Each rotor arm of a spraying drone plugs into a socket made of two of these, above and below the arm. With the frame still bolted, the arm must come out with hand tools, many times over.

Datum: the arm's axis, x outward from the outer pair of frame pillars.

- Arm: 50 mm tube from x = −76 outward, with a 1.5 mm plastic lip on its end and leads through a 44 mm bore. An M5 bolt crosses it horizontally at x = 97.
- Frame pillars: 9 mm, vertical, at x = −70 and 0, y = ±32.
- Frame plates: inner faces at z = ±32, ending before x = 60. Their bolts clamp the pillars.
- Load: 200 N up at x = 835, with 8.3 N m of rotor torque.
- Spray, washing, 0 to 40 °C.
- 1,200 a year.

One mould can serve above and below if the half fits itself when turned over, and 1,200 a year pays for it. Glass-filled nylon gives the stiffness.

Four columns slide over the pillars and meet their partners at mid-height. Between each pair a 3 mm rib bears on the plate. The lift presses the outer rib and the ends of its two columns with 200 × 905 / 70 = 2.6 kN. The rib has 51 mm between the columns, and each column's end adds 75 mm²: 3 × 51 + 2 × 75 = 303 mm², so about 9 MPa.

The bore is 50.2 mm for most of its length, so the arm slides, and 50 mm from x = 70 outward, where it grips. A 45 mm step at the back stops the arm and lets the leads through. The outer joint faces stand back 0.3 mm, so two M4 screws can close them. These are undone in service, so each half carries a brass insert on one side and a clear hole on the other. Two rings and a crest stiffen the mouth, and flat pads take the cross bolt.

CAD program (build123d, mm):

```python
"""Arm socket. Two of these, one turned over, slide down the frame pillars and meet on their columns. Their outer ends close on the arm."""

import math
from build123d import *

UP = (Align.CENTER, Align.CENTER, Align.MIN)
DRAFT, PIN_DRAFT, RIB = 1, 0.6, 2.4  # on moulded bosses and ribs, and on core pins
SPLIT = 0.3  # each half of a clamp stops this short of the middle, so that its screws squeeze
CLEAR = {3: 3.4, 4: 4.5, 5: 5.5, 6: 6.6, 8: 9}  # clearance holes, by thread
INSERT_D, INSERT_L, INSERT_BOSS = 5, 6, 10  # brass M4 inserts, for the screws that are undone in service
ARM_D = 50
ARM_BUSH_LIP = 1.5
SOCKET_BACK, SOCKET_FRONT, SOCKET_WALL, SOCKET_H = -80, 125, 2.7, 32
SOCKET_BOLTS = [(x, y) for x in (-70, 0) for y in (-32, 32)]
FRAME_PILLAR_D = 9
SOCKET_SLIP, SOCKET_COLUMN_D, SOCKET_RIB = 0.2, 13.4, 3
ARM_ROOT, SOCKET_STOP_D, SOCKET_GRIP_X = -76, 45, 70  # an arm slides in to the stop, and is gripped by the socket's outer end
ARM_BOLT_X, ARM_BOLT_HOLE, ARM_BOLT_SPAN, ARM_BOLT_PAD = 97, 5.3, 61, (12, 6)  # a cross bolt clocks and keeps it; with that out, it is drawn for transport
SOCKET_RING_D, SOCKET_RING_X, SOCKET_LUG, SOCKET_CREST_X = 70, (107, 122), (114.5, 33), 62
LUG_H = 8


def tan(angle):
    return math.tan(math.radians(angle))


def half_section(points, rounds=(), plane=Plane.XZ):
    """A closed outline to revolve or extrude; rounds: (index of a corner, radius)."""
    with BuildSketch(plane) as section:
        with BuildLine():
            Polyline(*points, close=True)
        make_face()
        for k, radius in rounds:
            fillet(section.vertices().sort_by_distance((*points[k], 0))[0], radius)
    return section.sketch


def post(d, z0, z1):
    """A moulded boss, d across at z1 and widening toward z0 by the draft."""
    grown = d / 2 + abs(z1 - z0) * tan(DRAFT)
    with BuildPart() as boss:
        revolve(half_section([(0, z0), (grown, z0), (d / 2, z1), (0, z1)]), Axis.Z)
    return boss.part


def core_pins(places, d, top):
    """They rise from the joint face, and their draft leaves them d across at the top."""
    with BuildPart() as pins, Locations(*places):
        Cone(d / 2 + top * tan(PIN_DRAFT), d / 2, top, align=UP)
    return pins.part


def lug(x, y, d, reach=0):
    """The boss of a screw on a clamp half; it runs in to the wall by reach, at its full width."""
    with BuildPart() as boss:
        with BuildSketch():
            with Locations((x, y)):
                Circle(d / 2)
            if reach:
                with Locations((x, y - math.copysign(reach / 2, y))):
                    Rectangle(d, reach)
        extrude(amount=LUG_H, taper=2 * DRAFT)
    return boss.part


def clamp_holes(clear, seat):
    """Through two lugs of a clamp half: for its own screw, and for the insert that takes the other half's."""
    with BuildPart() as holes:
        with Locations(clear, seat):
            Cylinder(CLEAR[4] / 2, 4 * LUG_H)
        with Locations((*seat, LUG_H - INSERT_L)):
            Cylinder(INSERT_D / 2, 2 * LUG_H, align=UP)
    return holes.part


def crest(x0, x1, y, top, foot):
    """A rib along the back of a clamp half."""
    with BuildPart() as rib:
        with BuildSketch(Plane.XY.offset(top)):
            with Locations(((x0 + x1) / 2, y)):
                Rectangle(x1 - x0, RIB)
        extrude(amount=foot - top, taper=-2 * DRAFT)
    return rib.part


def socket_bore(over):
    """From the back: the stop, a slip fit, the length that grips, and the lead-in. Across it lies the groove for the arm's bolt."""
    r, slip, stop, face = ARM_D / 2, (ARM_D + SOCKET_SLIP) / 2, SOCKET_STOP_D / 2, ARM_ROOT - ARM_BUSH_LIP - 0.3
    with BuildPart() as bore:
        revolve(half_section([(SOCKET_BACK - over, 0), (SOCKET_BACK - over, stop), (face - 0.3, stop), (face, slip), (SOCKET_GRIP_X - 5, slip), (SOCKET_GRIP_X, r),
                              (SOCKET_FRONT - 2, r), (SOCKET_FRONT, r + 0.8), (SOCKET_FRONT + over, r + 0.8), (SOCKET_FRONT + over, 0)], plane=Plane.XY), Axis.X)
        with Locations((ARM_BOLT_X, 0, 0)):
            Cylinder(ARM_BOLT_HOLE / 2, ARM_BOLT_SPAN + 2 * over, rotation=(90, 0, 0))
    return bore.part


def socket_pins():
    return core_pins(SOCKET_BOLTS, FRAME_PILLAR_D + SOCKET_SLIP, SOCKET_H)


r, ring = ARM_D / 2 + SOCKET_WALL, SOCKET_RING_D / 2
rings = [point for x in SOCKET_RING_X for point in ((x - 2, r), (x - 1.2, ring), (x + 1.2, ring), (x + 2, r))]
lugs = [(SOCKET_LUG[0], side * SOCKET_LUG[1]) for side in (1, -1)]
with BuildPart() as socket:
    revolve(half_section([(SOCKET_BACK, 0), (SOCKET_BACK, SOCKET_STOP_D / 2), (SOCKET_BACK + 0.6, r), *rings[:-1], (SOCKET_FRONT, ARM_D / 2 + 0.8),
                          (SOCKET_FRONT, 0)], plane=Plane.XY), Axis.X)
    (x0, y0), (x1, y1) = SOCKET_BOLTS[0], SOCKET_BOLTS[-1]
    with BuildSketch(Plane.XY.offset(SOCKET_H)):  # ribs that bear on the frame plate
        with Locations((x0, 0), (x1, 0)):
            Rectangle(SOCKET_RIB, y1 - y0)
    extrude(amount=-SOCKET_H, taper=-DRAFT)
    add(crest(SOCKET_CREST_X, SOCKET_RING_X[1], 0, SOCKET_H, ARM_D / 2))
    with BuildSketch():
        with Locations((ARM_BOLT_X, 0)):
            Rectangle(ARM_BOLT_PAD[0], ARM_BOLT_SPAN)
    extrude(amount=ARM_BOLT_PAD[1], taper=PIN_DRAFT)
    for at in lugs:
        add(lug(*at, INSERT_BOSS, SOCKET_LUG[1] - ARM_D / 2))
    split(bisect_by=Plane.XY.offset(SPLIT))
    with Locations(*SOCKET_BOLTS):
        add(post(SOCKET_COLUMN_D, 0, SOCKET_H))
    add(socket_pins(), mode=Mode.SUBTRACT)
    add(socket_bore(1), mode=Mode.SUBTRACT)
    add(clamp_holes(*lugs), mode=Mode.SUBTRACT)

result = socket.part
```
